Where a robot's lower arm is screwed to its shoulder drive, a round pocket is left, 112 mm across and 38 mm deep, open at one side to the arm's cable channel. This part closes the pocket, so that moving cables cannot rub on the screw heads and dirt does not collect there. From the pocket's axis and floor, the screws stand on an 88 mm circle with their heads up to 13 mm high, on a steel ring 103 mm across; the centre has an M8 thread. The cover bears no load but a knock, is seen from outside, and comes off to reach the screws. Build rate: 400 a year.

A flat lid would leave the screw heads open to the cable channel at the side, so the cover is a cup with a full skirt. It is round and thin, and at 400 a year a spinning mandrel is cheaper than a drawing die. Soft 1050 aluminium spins well and takes paint.

The cup is 110 mm across, 1 mm clear of the pocket all round. It is 37 mm high: with its face flush with the pocket's mouth, the skirt ends 1 mm above the floor and cannot hold the face off its seat. The wall is 1.5 mm, which leaves 2 mm between skirt and steel ring.

The inside bend has a 5 mm radius, which suits spinning and gives the cables no sharp edge. A single 9 mm hole in the centre takes an M8 screw, which clamps the face on a spacer sleeve, so one screw frees the cover.

The part in FreeCAD (millimetres):

```python
"""Shoulder hub cover. The inside of its face lies on z = 0 and the skirt points up; it is fitted the other way up, with z = 0 lying 36.5 mm above the pocket's floor."""

import math
import FreeCAD as App
import Part
from FreeCAD import Vector

CLEARANCE = {3: 3.4, 4: 4.5, 5: 5.5, 6: 6.6, 8: 9, 10: 11, 12: 13.5}

R2_OUTPUT = (110, 32)  # diameter, height
SHOULDER_NEAR = -12
J2_FACE = SHOULDER_NEAR - R2_OUTPUT[1]
HUB_T, HUB_TOP, HUB_COVER_T = 20, -102, 1.5
J2_HUB = J2_FACE - HUB_T
J2_HUB_D = 112
HUB_COVER_BEND, HUB_COVER_GAP = 5, 1


def hub_cover_size(hub, d):
    """Outer radius and height."""
    return d / 2 - HUB_COVER_GAP, hub - HUB_TOP - HUB_COVER_GAP


def bend(x, z, radius):
    """A quarter arc about (x, z), from straight down to straight out."""
    k = radius * math.sqrt(0.5)
    return Part.Arc(Vector(x, 0, z - radius), Vector(x + k, 0, z - k), Vector(x + radius, 0, z)).toShape()


hub = J2_HUB
d = J2_HUB_D

(r, high), t = hub_cover_size(hub, d), HUB_COVER_T
hole = CLEARANCE[8] / 2
bend_x = r - t - HUB_COVER_BEND

# Half section in the XZ plane; both bends share one centre
profile = Part.Wire([
    Part.makeLine(Vector(hole, 0, -t), Vector(bend_x, 0, -t)),
    bend(bend_x, HUB_COVER_BEND, HUB_COVER_BEND + t),
    Part.makeLine(Vector(r, 0, HUB_COVER_BEND), Vector(r, 0, high - t)),
    Part.makeLine(Vector(r, 0, high - t), Vector(r - t, 0, high - t)),
    Part.makeLine(Vector(r - t, 0, high - t), Vector(r - t, 0, HUB_COVER_BEND)),
    bend(bend_x, HUB_COVER_BEND, HUB_COVER_BEND),
    Part.makeLine(Vector(bend_x, 0, 0), Vector(hole, 0, 0)),
    Part.makeLine(Vector(hole, 0, 0), Vector(hole, 0, -t)),
])
cover = Part.Face(profile).revolve(Vector(0, 0, 0), Vector(0, 0, 1), 360)

result = cover
Part.show(result)
```
